This is the left wing of a 7.5 kg survey drone, 1,000 a year, flown in drizzle from -20 to 55 °C. Take X aft from the leading edge, Y outboard from the aircraft's centre and Z up. At Y 145 it meets a rib with a 293 mm chord, 31 mm thick; the tip may reach Y 1,050. It holds carbon tubes of 12 mm (X 72, Z 136, to Y 660), 10 mm (X 170, Z 132.5, to Y 480) and 8 mm (X 72, Z 126, Y 560 to 960), which carry a lift of up to 105 N/m. A 20 mm square boom crosses underneath at Y 421 with its axis at Z 117, and its three saddles, at X 72, 170 and 216, reach up into the wing. The aileron hinges between X 219, Y 573 and X 212, Y 917; its servo tray, 45 x 44 mm, sits at X 150, Y 680. Wires run outboard at X 120, and glued covers close the underside.

The tubes carry the bending, so the wing itself only has to hold its shape, pass air loads to the tubes and be cheap to replace. That suits moulded bead foam.

Every hollow opens downward, so one tool opening along Z forms them all, with draft on the deep walls. The cells leave an upper skin of 4 mm and ribs of about 4 mm at Y 277, 558, 652, 716 and 850.

The spar grooves are round on top, so each tube seats against foam when pushed up from below; over the front spar at the root about 6 mm of foam remains. The boom's groove reaches Z 127, which lets both spars pass above it. A channel about 12 mm wide at X 120 takes the wires.

Outboard, the chord falls to 262 mm at Y 917. The tip then rounds off and turns up, ending at Y 1,050. A tongue at the root, 1.1 mm and more inside the outline, enters the rib for glue.

CAD program (build123d, mm):

```python
"""Left wing. It is drawn as the right one, with Y outboard, and mirrored at the end, so the result lies at negative Y."""

import math
from functools import cache
from build123d import *

RIGHT, LEFT = 1, -1
SIDES = (RIGHT, LEFT)
FOAM_DRAFT = 1.5
SKIN = 4
ROOT_Y = 133
RIB_DEEP = 12
TONGUE = 3
ROOT_FOIL = (0, 293, 129, 114, 31, 10, 3)
WING = [(ROOT_Y + RIB_DEEP, *ROOT_FOIL), (300, *ROOT_FOIL), (421, 0, 290, 129, 114, 31, 10, 3), (572, 0, 281, 127.5, 113, 30, 9.5, 3),
        (917, 0, 262, 125, 111, 27, 8.5, 3), (965, 3, 258, 125, 113, 25, 8, 3), (1000, 15, 254, 127, 119, 21, 6.5, 3),
        (1025, 38, 251, 130, 125, 15, 4.5, 3), (1042, 85, 249, 134, 130, 8, 2, 3), (1050, 165, 248, 136, 133, 4, 0.5, 3)]
SPARS = [(72, 136, 12, 660), (170, 132.5, 10, 480)]
OUTER_SPAR = (SPARS[0][0], 126, 8, 960)
WIRE_X, WIRE_WIDE, WIRE_TOP, PLUG_Z = 120, 12, 138, 133.5
WEB, LEDGE = 4, 4
INNER_COVER = [(11, 146), (250, 146), (250, 410.8), (11, 410.8)]
OUTER_COVER = [(11, 431.2), (250, 431.2), (250, 562), (199, 562), (194, 1004), (32, 1004), (11, 930)]
INNER_RIBS, OUTER_RIBS = (150, 277, 403), (439, 558, 652, 716, 850, 1000)
BOOM_Y = 421
BOOM_Z = 117
TUBE = 20
FOLD_X = {-1: -17, 1: 309}
SADDLE_X = (SPARS[0][0], SPARS[1][0], 216)
SADDLE_LONG = 22
SADDLE_WALL = 2.5
SADDLE_SUNK = 3  # the middle saddle, on the rear spar, ends under the skin
BOOM_RIVET_X = (-20, -29)
BOOM_WINDOW = (60, 14)
AILERON_ENDS, AILERON_HORN, AILERON_HINGES = ((219, 573, 124.8), (212, 917, 121.3)), 698, (616, 743, 870)
HINGE_GAP, LEAF, LEAF_WIDE = 1, 13, 10
PLATE, PLATE_THICK, HORN_STACK, HORN_EYE = (20, 28), 1.5, 9, (-7, 21)
ROD_LONG, SERVO_ARM, BALL_OFFSET = 66, 16, 3.5
SERVO_AXIS = 6.75
SERVO_HIGH = 31.1
ARM_THICK, ARM_WEB = 2, 1.2  # the web lies between the shaft's end and the screw's head
ARM_MIDDLE = SERVO_HIGH + ARM_WEB - ARM_THICK / 2
SERVO_TRAY = (45, 44)
SERVO_TRAY_Y = -16.9
TRAY_NOTCH_X = 17.5
PITOT_Y, PITOT_Z = 673, 126
STATIC_Y = 540


def rect(u0, u1, v0, v1):
    return [(u0, v0), (u1, v0), (u1, v1), (u0, v1)]


def rod(start, end, d, end_d=None):
    """A cylinder, or a cone, between two points."""
    way = Vector(end) - Vector(start)
    plane = Plane(origin=start, z_dir=way)
    return Solid.make_cone(d / 2, end_d / 2, way.length, plane) if end_d else Solid.make_cylinder(d / 2, way.length, plane)


def prism(axis, points, start, end, draft=0.0, radius=0.0):
    """An outline, given in the two other coordinates, drawn along an axis; it narrows toward its end by the draft."""
    def spot(u, v, w=start):
        return Vector({"X": (w, u, v), "Y": (u, w, v), "Z": (u, v, w)}[axis])
    plane = Plane(origin=spot(0, 0), z_dir=spot(0, 0, end) - spot(0, 0))
    flat = [tuple(plane.to_local_coords(spot(*p)))[:2] for p in points]
    turning = sum(a[0] * b[1] - a[1] * b[0] for a, b in zip(flat, flat[1:] + flat[:1]))
    with BuildPart() as solid:
        with BuildSketch(plane) as sketch:
            Polygon(*(flat if turning > 0 else flat[::-1]), align=None)
            if radius:
                fillet(sketch.vertices(), radius)
        extrude(amount=abs(end - start), taper=draft)
    return solid.part.solid()


def well(floor, size, way, depth=26):
    """A drafted pocket over a slanted floor, open along Z."""
    low = [(floor * Pos(x, y)).position for x, y in rect(-size[0] / 2, size[0] / 2, -size[1] / 2, size[1] / 2)]
    lean = depth * math.tan(math.radians(FOAM_DRAFT))
    high = [p + Vector(x, y, way * depth) for p, (x, y) in zip(low, rect(-lean, lean, -lean, lean))]
    return Solid.make_loft([Wire.make_polygon(low), Wire.make_polygon(high)], ruled=True)


def handed(shape, side):
    """The shape as drawn for the right side, or its mirror image for the left."""
    return shape if side == RIGHT else shape.mirror(Plane.XZ)


def carved(skin, tools):
    """A body less its rooms and pockets."""
    with BuildPart() as body:
        add(skin)
        for tool in tools:
            add(tool, mode=Mode.SUBTRACT)
    return body.part


def eased(rows, count):
    """Rows at even steps, on curves that pass through the given ones and never overshoot them."""
    steps = [math.hypot(b[0] - a[0], max(abs(v - u) for u, v in zip(a[1:5], b[1:5]))) ** 0.7 for a, b in zip(rows, rows[1:])]
    rates = [[(v - u) / h for u, v in zip(a, b)] for a, b, h in zip(rows, rows[1:], steps)]
    slopes = [rates[0], *([2 * p * q / (p + q) if p * q > 0 else 0 for p, q in zip(a, b)] for a, b in zip(rates, rates[1:])), rates[-1]]
    out = []
    for i in range(count):
        s, k = i * sum(steps) / (count - 1), 0
        while k < len(steps) - 1 and s > steps[k]:
            s, k = s - steps[k], k + 1
        t, h = s / steps[k], steps[k]
        out.append(tuple((1 + 2 * t) * (1 - t) ** 2 * a + t * (1 - t) ** 2 * h * p + t * t * (3 - 2 * t) * b + t * t * (t - 1) * h * q
                         for a, b, p, q in zip(rows[k], rows[k + 1], slopes[k], slopes[k + 1])))
    return out


def foil_height(row, x, face):
    """Height of a section's upper (1) or lower (-1) face, or of its camber line (0), at X."""
    _, lead, trail, lead_z, trail_z, thick, camber, edge = row
    t = min(max((x - lead) / (trail - lead), 0), 1)
    half = 5 * (thick - 0.3 * edge) * (0.2969 * t ** 0.5 - 0.126 * t - 0.3516 * t ** 2 + 0.2843 * t ** 3 - 0.1036 * t ** 4) + edge * t / 2
    return lead_z + (trail_z - lead_z) * t + camber * 4 * t * (1 - t) * (1.1 - 0.2 * t) + face * half


def foil_section(row, grow=0.0, least=2.5):
    """An aerofoil across Y, grown or shrunk by a wall; a shrunk one ends where it gets thin."""
    y, lead, trail = row[:3]
    end = trail + max(grow, 0)
    while foil_height(row, end, 1) - foil_height(row, end, -1) + 2 * grow < least:
        end -= 1
    points = []
    for k in range(-12, 13):
        share = 1 - math.cos(k * math.pi / 24)
        x = lead + (end - lead) * share
        blunt = math.sqrt(1 - (1 - min(share * 10, 1)) ** 2)
        points.append(Vector(x - grow * (1 - share) ** 6, y, foil_height(row, x, math.copysign(1, k)) + math.copysign(blunt, k) * grow))
    return Wire([Edge.make_spline(points, parameters=list(range(25))), Edge.make_line(points[-1], points[0])])


def panel(rows, count):
    return Solid.make_loft([foil_section(r) for r in eased(rows, count)])


def root_height(x, face, foil=ROOT_FOIL):
    return foil_height((0, *foil), x, face)


def root_band(foil, y0, grow0, y1, grow1, least=2.5):
    return Solid.make_loft([foil_section((y0, *foil), grow0, least), foil_section((y1, *foil), grow1, least)], ruled=True)


def frame(origin, x_dir, z_dir):
    return Location(Plane(origin=origin, x_dir=x_dir, z_dir=z_dir))


class Surface:
    """A hinged control surface. Its frame lies on the hinge line: X aft, Z toward the horn; way * Y runs from root to tip."""

    def __init__(self, place, way, ends, hinges, bevels, apex=0, slope=0, horn=None, servo_z=0):
        self.place, self.way, self.ends, self.bevels, self.apex = place, way, ends, bevels, apex
        self.hinges = [Pos(0, way * s, 0) * Rot(0, -slope, 0) for s in hinges]
        if horn:
            self.horn = Pos(horn[0], 0, horn[1]) * Rot(0, -horn[2], 0)
            eye = (self.horn * Pos(HORN_EYE[0], 0, HORN_EYE[1])).position
            tip = Vector(eye.X - math.sqrt(ROD_LONG ** 2 - (servo_z + SERVO_ARM - eye.Z) ** 2), 0, servo_z + SERVO_ARM)
            self.tray = frame((tip.X - SERVO_AXIS, 0, servo_z), (way, 0, 0), (0, 0, 1))
            self.servo = frame((tip.X, -way * ARM_MIDDLE, servo_z), (1, 0, 0), (0, way, 0))
            self.arm = frame((tip.X, -way * ARM_MIDDLE, servo_z), (0, 0, 1), (0, way, 0))
            self.links = [frame(a + Vector(0, way * BALL_OFFSET, 0), b - a, (0, way, 0)) for a, b in ((tip, eye), (eye, tip))]

    def gap(self):
        """What the fixed panel leaves free."""
        nose = -HINGE_GAP - 30 * math.tan(math.radians(3))
        outline = [(-HINGE_GAP, self.apex), (nose, self.apex + 30), (90, self.apex + 30), (90, self.apex - 30), (nose, self.apex - 30)]
        return self.place * prism("Y", outline, self.way * (self.ends[0] - HINGE_GAP), self.way * (self.ends[1] + HINGE_GAP))

    def blank(self):
        """The surface's room, with its bevelled nose."""
        near, far = (HINGE_GAP + 30 * math.tan(math.radians(b)) for b in self.bevels)
        return self.place * prism("Y", [(HINGE_GAP, 0), (near, 30), (85, 30), (85, -30), (far, -30)], *(self.way * s for s in self.ends))

    def hinge_pockets(self):
        """A pocket for both leaves, a notch for the knuckle and two glue holes at each hinge."""
        return [self.place * tool for h in self.hinges for tool in (
            well(h * Pos(0, 0, -0.5), (2 * LEAF + 1, LEAF_WIDE + 0.4), 1),
            well(Pos(0, h.position.Y, -9), (4.4, 7), 1, 10),
            *(rod((x, h.position.Y + 0.1, -9), (x, h.position.Y + 0.1, 4), 2.4) for x in (-9, 9)))]

    def horn_seats(self):
        """The horn's seat with the hole for its boss; the backing plate's seat."""
        middle = (self.horn * Pos(0, 0, HORN_STACK / 2)).position
        return ([self.place * well(self.horn * Pos(-4, 0, HORN_STACK - PLATE_THICK), (PLATE[0] + 8.4, 16.4), 1),
                 self.place * rod(middle + Vector(0, 0, 6), middle - Vector(0, 0, 6), 7.4, 6.6)],
                self.place * well(self.horn * Pos(0, 0, PLATE_THICK), (PLATE[0] + 0.6, PLATE[1] + 0.4), -1))

    def tray_pocket(self):
        return self.place * well(Pos(self.tray.position + Vector(0, self.way * SERVO_TRAY_Y, -8)), SERVO_TRAY, 1)

    def in_tray(self, forward, y):
        """A point at half the tray's depth."""
        return (self.place * self.tray * Pos(-self.way * forward, y, 0)).position


def aileron_surface(side):
    inner, outer = (Vector(x, side * y, z) for x, y, z in AILERON_ENDS)
    along = (inner - outer).normalized() * side
    aft = Vector(0, 0, 1).cross(along).normalized()
    origin = inner + (outer - inner) * ((AILERON_HORN - abs(inner.Y)) / abs(outer.Y - inner.Y))
    return Surface(frame(origin, aft, aft.cross(along)), -side, [end[1] - AILERON_HORN for end in AILERON_ENDS],
                   [y - AILERON_HORN for y in AILERON_HINGES], (20, 3), apex=2.7, slope=12, horn=(17, -0.9, 12.5), servo_z=-0.3)


AILERONS = {side: aileron_surface(side) for side in SIDES}


def spar_channel(spar, start):
    """Open from below, round on top."""
    x, z, d, end = spar
    lean = 30 * math.tan(math.radians(0.6))
    with BuildPart() as channel:
        with BuildSketch(Plane.XZ.offset(-start)):
            with BuildLine():
                Polyline((x - d / 2, z), (x - d / 2 - lean, z - 30), (x + d / 2 + lean, z - 30), (x + d / 2, z))
                ThreePointArc((x + d / 2, z), (x, z + d / 2), (x - d / 2, z))
            make_face()
        extrude(amount=start - end)
    return channel.part


@cache
def wing_loft():
    return panel(WING, 30)


@cache
def wing_skin():
    rim = ROOT_Y + RIB_DEEP
    with BuildPart() as skin:
        add(wing_loft())
        add(root_band(ROOT_FOIL, rim + 1, -1.1, rim - TONGUE, -1.25, 3))
        add(AILERONS[RIGHT].gap(), mode=Mode.SUBTRACT)
        split(bisect_by=Plane.XZ.offset(0.2 - WING[-1][0]))
    return skin.part


def cover_room(loft, plan):
    """What a cover takes out of a panel's underside."""
    with BuildPart() as room:
        add(prism("Z", plan, 60, 160, 0, 5))
        add(Pos(0, 0, -SKIN) * loft, mode=Mode.INTERSECT)
        add(Pos(0, 0, SKIN) * loft, mode=Mode.SUBTRACT)
    return room.part


def wing_cells():
    """Hollows between the ribs and the spars' webs."""
    cells = []
    for ribs, plan in ((INNER_RIBS, INNER_COVER), (OUTER_RIBS, OUTER_COVER)):
        for start, end in zip(ribs, ribs[1:]):
            y0, y1 = start + WEB / 2 * (start > ribs[0]), end - WEB / 2 * (end < ribs[-1])
            front, back = plan[0][0] + LEDGE, plan[1][0] - LEDGE if end < plan[2][1] else plan[4][0] - LEDGE
            webs = [SPARS[0][0], SPARS[1][0] if end < plan[2][1] else WIRE_X + 10]
            spans = list(zip([front] + [x + WEB / 2 for x in webs], [x - WEB / 2 for x in webs] + [back]))
            outlines = [rect(x0, x1, y0, y1) for x0, x1 in spans[:2 if start < AILERON_HORN < end else 3]]
            if end == OUTER_RIBS[-1]:  # follows the tip's leading edge
                outlines[0][-1:] = [(plan[5][0] + LEDGE, y1), (front, plan[6][1])]
            cells += [prism("Z", outline, 110, 155, 0.6, 4) for outline in outlines]
    return [cell & (Pos(0, 0, -SKIN) * wing_loft()) for cell in cells]


def saddle_tops(x):
    """Heights of a saddle's front and rear corner."""
    return [root_height(x + s * SADDLE_LONG / 2, 1) + (-SADDLE_SUNK if x == SPARS[1][0] else 0.1) for s in (-1, 1)]


def saddle_slots(way):
    inner, outer = BOOM_Y + way * (TUBE / 2 - 0.6), BOOM_Y + way * (TUBE / 2 + SADDLE_WALL + 0.4)
    slots = [prism("Z", rect(x - SADDLE_LONG / 2 - 0.6, x + SADDLE_LONG / 2 + 0.6, inner, outer), 105, 155, 0.6) for x in SADDLE_X]
    x, (front, back) = SADDLE_X[1], saddle_tops(SADDLE_X[1])
    slots[1] &= prism("Y", [(x - 12, 100), (x + 12, 100), (x + 12, back - 0.1), (x - 12, front + 0.2)], inner - way, outer + way)
    return slots


def pitot_slot():
    return prism("Z", rect(-10, 20, PITOT_Y - 3.4, PITOT_Y + 3.4), 105, PITOT_Z + 3, 1)


@cache
def wing_rooms(side):
    """Channels and pockets in the underside of the right wing; only that wing carries the pitot."""
    surface, top, half, window = AILERONS[RIGHT], BOOM_Z + TUBE / 2, TUBE / 2, BOOM_WINDOW[0] / 2 + 2
    lead = surface.in_tray(TRAY_NOTCH_X, SERVO_TRAY_Y - SERVO_TRAY[1] / 2)
    rooms = [
        cover_room(wing_loft(), INNER_COVER[:2] + OUTER_COVER[2:]), *wing_cells(),
        *(spar_channel(spar, ROOT_Y) for spar in SPARS), spar_channel(OUTER_SPAR, SPARS[0][3] - 1),
        prism("Z", rect(WIRE_X - WIRE_WIDE / 2 - 0.3, WIRE_X + WIRE_WIDE / 2 + 0.3, ROOT_Y, SPARS[0][3]), 105, WIRE_TOP, 0.7),
        prism("Z", rect(WIRE_X - 21.3, WIRE_X + 21.3, ROOT_Y, 162.3), 105, PLUG_Z + 6.5, 0.7),
        prism("Z", rect(WIRE_X - 12, WIRE_X + 12, INNER_RIBS[1] - WEB, INNER_RIBS[1] + WEB), 105, WIRE_TOP + 2, 0.7),
        prism("Z", rect(WIRE_X - window, WIRE_X + window, BOOM_Y - 23, BOOM_Y + half + 0.2), 105, WIRE_TOP + 2.5, 0.7, 3),
        prism("Z", rect(WIRE_X, lead.X + 4, lead.Y - 26, lead.Y + 3), 105, 128, FOAM_DRAFT),
        prism("Z", rect(-20, 320, BOOM_Y - half - 0.4, BOOM_Y + half + 0.4), 100, top, 0.8),
        prism("Z", rect(235, 320, BOOM_Y - half - 0.2, BOOM_Y + half + 0.2), 110, 140, 0.6),
        prism("Z", rect(-20, FOLD_X[-1] - BOOM_RIVET_X[1] + 5, BOOM_Y - 5, BOOM_Y + 5), 110, top + 1.6, FOAM_DRAFT),
        *saddle_slots(-1), *saddle_slots(1), surface.tray_pocket(), *surface.hinge_pockets()]
    if side == RIGHT:
        rooms += [pitot_slot(),
                  prism("Z", rect(17.5, 42.5, PITOT_Y - 7.6, PITOT_Y + 7.6), 105, PITOT_Z + 6, 1),
                  prism("Z", rect(40, WIRE_X, PITOT_Y - 4.5, PITOT_Y + 4.5), 105, PITOT_Z + 8, FOAM_DRAFT),
                  prism("Z", rect(SPARS[1][0] - WEB, SPARS[1][0] + WEB, STATIC_Y - 3, STATIC_Y + 3), 105, PITOT_Z + 3, FOAM_DRAFT)]
    return rooms


side = LEFT

with BuildPart() as wing:
    add(handed(carved(wing_skin(), wing_rooms(side)), side))

result = wing.part
```
